Inside the maintenance room of a substation, one wall panel beside the door is a steel tray 720 mm wide and 2224 mm high, filled with foam board up to the edges of its 40 mm flanges, and it needs an inner skin. This skin lies on the foam and the flange edges, may not project past the tray's outline, where a door post and a corner post follow, and goes in after the house has been welded and painted. The room is closed to IP54 but unheated, so its walls can sweat; people brush past with tools, no equipment hangs on the skin, and 200 are needed a year.

Bare foam would be dented by passing tools, so it gets a steel face. Since this part goes in after painting, it must bring its own protection: I take galvanised DX51D, which needs no coat. It is glued, because welding would burn the foam behind it.

The sheet is flat, 719 x 2223 mm. That leaves 0.5 mm at each edge, so it covers foam and flange edges but stays within the tray's outline if it is set slightly askew. The corners are rounded by 2 mm to take off their points.

A thickness of 0.8 mm is enough, because the foam supports the sheet over its whole area. Glued on, it also works with the outer skin 38 mm away, and the two faces stiffen the wall as a sandwich. The outline is laser cut; there is nothing to fold.

CAD program (build123d, mm):

```python
"""End liner."""

from build123d import *

WIDTH = 2200
LENGTH = 4800
CHANNEL_H = 126
FLOOR_T = 4
FLOOR = CHANNEL_H + FLOOR_T
WALL = 40
LINER = 0.8
HEAD = 2354
POST_END, POST_NEAR, POST_FAR = 165, 110, 180  # legs of the corner posts
END_BAY = (-50, WIDTH / 2 - POST_END)
END_PANEL = (POST_END - WIDTH / 2, -215)
SIDE_PANEL = (POST_NEAR, 625)
DOUBLE_BAY = (740, 3400)
LOW_BAY = (3570, LENGTH - POST_FAR)
END_W, DOUBLE_W, LOW_W, END_PANEL_W, SIDE_PANEL_W = (b - a for a, b in (END_BAY, DOUBLE_BAY, LOW_BAY, END_PANEL, SIDE_PANEL))
PANEL_H = HEAD - FLOOR
UP = (0, 0, 1)
RIGHT = (1, 0, 0)
IN = (0, 1, 0)


def plane(axis, at):
    """Square to an axis. Sketches on it are in (y, z), (x, z) or (x, y)."""
    return {"X": Plane.YZ.offset(at), "Y": Plane.XZ.offset(-at), "Z": Plane.XY.offset(at)}[axis]


def prism(sketch, axis, span, mode=Mode.ADD):
    """Extrudes a sketch over a span of an axis."""
    extrude(plane(axis, min(span)) * sketch, amount=max(span) - min(span), dir={"X": RIGHT, "Y": IN, "Z": UP}[axis], mode=mode)


def rectangles(w, h, spots=((0, 0),), r=0):
    with BuildSketch() as s:
        with Locations(*spots):
            RectangleRounded(w, h, r) if r else Rectangle(w, h)
    return s.sketch


width = END_PANEL_W

with BuildPart() as p:
    prism(rectangles(width - 1, PANEL_H - 1, r=2), "Y", (WALL, WALL + LINER))

result = p.part
```
